An aluminium rail 2,200 mm long hangs over patients with an open slot along its underside. Close that slot, so that dust can't gather and a cloth wipes straight over it.

The slot's mouth is 22 mm wide between two lips 2.5 thick. Behind the lips it widens to 28, and its roof lies 8 above the rail's underside. Once the slot is closed, a cap is screwed flat on each end of the rail and covers the slot's end. The closing piece must lie flush with the underside, go in from below without tools or screws, and stay up under its own weight. It sees room temperature and disinfectant, and no other load. Each crane has two such rails, so 800 a year.

One constant section along 2.2 m asks for a plastic extrusion, cut to length. PVC stands disinfectant, is cheap by the metre and can be coloured through, so it needs no finish.

The section is a shallow channel. Its face is 21.8 wide, 0.1 short of the lip on each side, and 1.2 thick; it lies level with the rail. Two legs of the same thickness rise into the slot. Just above the lips each has a barb that reaches 11.5 from the middle, half a millimetre past the mouth's edge, and that holds the strip up.

Above the barb the leg's outer flank slopes in to 10.6 at its tip. The tips therefore enter the 22 mm mouth freely, and the slope presses the legs together as the strip is pushed home. The legs end 7.5 above the face, 0.5 short of the slot's roof, so the roof never keeps the face from sitting flush. But nothing else stops the strip on its way up: with legs of 6, a hand that wipes it could push the face 2 mm into the slot, and the cloth would then meet a step at each lip. With legs of 7.5 the face gives way by only 0.5 there.

A strip as long as the rail would have no room between the two end caps. PVC grows about 0.05 mm per metre and kelvin more than aluminium; 10 K over 2.2 m make 1.1 mm, and the strip would buckle out of flush. It is cut to 2,197, which leaves 1.5 at each end for this and for the saw.

CAD program (CadQuery, mm):

```python
"""Bridge strip."""

import cadquery as cq

SLOT_MOUTH = 22
SLOT_LIP = 2.5
SLOT_ROOF = 8
ROOF_PLAY = 0.5  # over the legs, which stop the strip when a hand pushes it up
BRIDGE_LENGTH = 2200
END_PLAY = 1.5  # at each end cap, for the PVC's growth and the saw

length = BRIDGE_LENGTH - 2 * END_PLAY

half, tip = SLOT_MOUTH / 2 - 0.1, SLOT_ROOF - ROOF_PLAY
side = [(half, 0), (half, SLOT_LIP), (half + 0.6, SLOT_LIP), (half + 0.6, SLOT_LIP + 0.5), (half - 0.3, tip), (half - 1.2, tip), (half - 1.2, 1.2)]
strip = (
    cq.Workplane("YZ")
    .polyline(side + [(-y, z) for y, z in side[::-1]])
    .close()
    .extrude(length / 2, both=True)
)

result = strip
```
